Two gear motors lie end to end across the underside of a wheelchair platform, close to the floor. They need protection from below and from the front.

Datum: the motors' common axis, 50 mm above the floor, and the platform's middle line.

- Gearboxes: 56 mm across, from 140 to 190 mm each side of the middle. Motors and brakes inboard: up to 54 mm across, 58 mm with what stands out in front and behind. Couplings outboard: 40 mm across, to 252 mm.
- Mounting: each motor bracket has two upright wings with outer faces 39 mm before and behind the axis. Each wing has an M5 thread 168 mm from the middle and 36 mm above the floor. Bracket spacing varies by about 1 mm.
- Bearings begin 262 mm from the middle.
- 5 mm cables and hand levers leave rearward at axis height.
- Floor clearance: at least 15 mm.
- Loads at the middle of the front edge: 560 N upward or 360 N rearward.
- Five a year.

A channel from bracket to bracket sends a knock into the brackets and not into the motors. I cut it from 2 mm S235 and bend it twice: 510 mm long covers the couplings and stops short of the bearings.

Its underside is 20 mm above the floor. That puts the floor sheet's top at 22 mm, exactly the gearboxes' lowest line, so two 58 × 20 mm windows give them air. The front wall is 50 mm high and pushes objects aside. The rear wall is only 24 mm high and ends 44 mm above the floor, below cables and levers.

Between screws 336 mm apart, 560 N gives 47 N m and about 32 MPa in plain bending. The load sits at the front edge and twists the channel too, so I reckon with 60 MPa, to be tested.

The screw holes are slots 8.5 mm long, which take up the brackets' spacing. Powder coating protects the steel.

The channel is 79 mm wide inside, and the wings measure 78 mm across. At 78.1 mm it would jam: powder of about 0.08 mm on each inner face would leave 77.94 mm, and the bends err by some tenths more. At 79 mm, 0.84 mm remains for the bends after coating, and the screws draw the walls against the wings.

The part in OpenSCAD (millimetres):

```openscad
/* Motor guard. A channel from bracket to bracket, z from its underside. Its high front wall pushes aside what lies on the floor, and what gets under it lifts the brackets, not the motors.
560 N upward at the middle of its front edge give 32 MPa in plain bending; with the twist, 60 MPa are reckoned, to be tested. */

$fn = 96;
eps = 0.01;

SIDES = [-1, 1];
CLEAR_M5 = 5.5;
MOTOR_X = 190;
GEAR_L = 50;
BRACKET_T = 4;
BRACKET_W = 60;
BRACKET_R = 5;
WING_Y = BRACKET_W / 2 + BRACKET_R + BRACKET_T;
GUARD_L = 510;
GUARD_T = 2;
GUARD_R = 2;
GUARD_Z = 20;
GUARD_FRONT = 50;
GUARD_REAR = 24;
GUARD_CORNER = 6;
GUARD_PLAY = 0.5;  // the play on each side takes powder and bending errors
GUARD_Y = WING_Y + GUARD_PLAY;
GUARD_SCREW_X = 168;
GUARD_SCREW_Z = 36;
GUARD_SLOT = 8.5;
GUARD_WINDOW_X = MOTOR_X - GEAR_L / 2;  // under the gearboxes
GUARD_WINDOW_L = 58;
GUARD_WINDOW_W = 20;
GUARD_WINDOW_R = 3;

y = GUARD_Y;
t = GUARD_T;
r = GUARD_R;

// Section across the channel, still closed above the walls
module section() {
    difference() {
        offset(r = r + t) core();
        offset(r = r) core();
    }
}

module core() {
    translate([r - y, t + r])
        square([2 * (y - r), GUARD_FRONT]);
}

// Front view of a wall, with its upper corners rounded
module wall(height) {
    hull() {
        translate([-GUARD_L / 2, -eps])
            square([GUARD_L, height - GUARD_CORNER + eps]);
        for (s = SIDES)
            translate([s * (GUARD_L / 2 - GUARD_CORNER), height - GUARD_CORNER])
                circle(GUARD_CORNER);
    }
}

module window() {
    offset(r = GUARD_WINDOW_R)
        square([GUARD_WINDOW_L - 2 * GUARD_WINDOW_R, GUARD_WINDOW_W - 2 * GUARD_WINDOW_R], center = true);
}

module slot(length, width) {
    hull()
        for (s = SIDES)
            translate([s * (length - width) / 2, 0])
                circle(d = width);
}

module guard() {
    difference() {
        intersection() {
            rotate([90, 0, 90])
                linear_extrude(GUARD_L + 2 * eps, center = true)
                    section();
            union() {
                rotate([90, 0, 0])
                    linear_extrude(y + t + eps)
                        wall(GUARD_FRONT);
                rotate([90, 0, 0])
                    linear_extrude(2 * (y + t + eps), center = true)
                        wall(GUARD_REAR);
            }
        }
        for (s = SIDES) {
            translate([s * GUARD_WINDOW_X, 0, -eps])
                linear_extrude(t + 2 * eps)
                    window();
            translate([s * GUARD_SCREW_X, 0, GUARD_SCREW_Z - GUARD_Z])
                rotate([90, 0, 0])
                    linear_extrude(2 * (y + t + eps), center = true)
                        slot(GUARD_SLOT, CLEAR_M5);
        }
    }
}

guard();
```
